In a flooded thruster motor, this piece joins magnet ring, shaft and propeller, and turns at 3,500 rpm in sea water. Distances run upstream from the propeller's seat. The magnet ring, 34 outside and 31.5 in the bore, ends at 1.5. The shaft is 5.03 mm where it is held and has a head 6.5 across and 1 high, which must stay below the seat. The propeller centres on the ring by a cup 34.2 in the bore, which also takes in this piece, and has two M3 screws on a 20 mm circle and four 4 mm water holes at (±3.75, ±6.5), the screws lying on the x axis. A plain bush's flange faces the piece at 6.0, with a 0.5 shim ring 10 across between them and 0.1 of end play; the windings end at 6.5. Thrust is 50 N towards the bush and 40 N away from it, and torque peaks at 0.5 N m. The yearly need is 400.

What counts is that magnets and propeller run true to the shaft, so I turn the piece from 6061 and cut spigot and shaft seat in one chucking. The spigot is 31.4 across and 3 long, which leaves 0.05 all round for adhesive. A 1.5 mm rim stops the ring at its place; it is 34 across like the ring, so the propeller's cup passes over it.

The 5.00 bore, 4.2 long, grips the shaft with 0.03 of interference. Thrust away from the bush doesn't rely on that grip: the shaft's head bears in a recess 7 across and 1.2 deep, and stays 0.2 below the seat. Thrust the other way goes through a 10 mm hub, whose face at 5.4 leaves room for the shim and the play.

The disc is 4.5 thick, so it clears the windings by 2 and gives the M3 threads a good hold; each takes 0.5 / 0.02 = 25 N. Four through holes match the propeller's and let air out and water through. It is anodised against the sea.

CAD program (CadQuery, mm):

```python
"""Rotor base. The propeller's seat is at z = -1.5, and upstream is towards -z."""

from math import cos, radians, sin
import cadquery as cq

CORNERS = [(1, -1), (-1, -1), (1, 1), (-1, 1)]


def polar(radius, count, start=0):
    return [(radius * cos(radians(start + 360 * k / count)), radius * sin(radians(start + 360 * k / count))) for k in range(count)]


def four(x, y):
    return [(sx * x, sy * y) for sx, sy in CORNERS]


SPINDLE_END = -8.5
BUSH_FLANGE = 1
RING_R, RING_BORE_R, RING_Z = 17, 15.75, (-20, -3)
ROTOR_FACE, PROP_SCREWS = -1.5, polar(10, 2)
ROTOR_VENT, ROTOR_VENTS = 4, four(*polar(7.5, 1, 60)[0])  # through rotor base and propeller, close to the hub: air leaves the bell and water runs through the motor
THRUST_R, THRUST_T = 5, 0.5  # DIN 988 shim ring, bonded to the hub, which runs on the bush's flange
SHAFT_D = 5
HEAD_SEAT = 7
HEAD_Z = ROTOR_FACE - 1.2
ROTOR_HUB_Z = SPINDLE_END + BUSH_FLANGE + 0.1 + THRUST_T
ROTOR_SECTION = [(SHAFT_D / 2, ROTOR_HUB_Z), (THRUST_R, ROTOR_HUB_Z), (THRUST_R, -6), (RING_BORE_R - 0.45, -6), (RING_BORE_R - 0.05, -5.6), (RING_BORE_R - 0.05, RING_Z[1]),
                 (RING_R, RING_Z[1]), (RING_R, ROTOR_FACE), (HEAD_SEAT / 2, ROTOR_FACE), (HEAD_SEAT / 2, HEAD_Z), (SHAFT_D / 2, HEAD_Z)]

base = (
    cq.Workplane("XZ")
    .polyline(ROTOR_SECTION)
    .close()
    .revolve(360, (0, 0), (0, 1))
    .copyWorkplane(cq.Workplane("XY", origin=(0, 0, ROTOR_FACE)))
    .pushPoints(PROP_SCREWS)
    .hole(3)
    .pushPoints(ROTOR_VENTS)
    .hole(ROTOR_VENT)
)

result = base
```
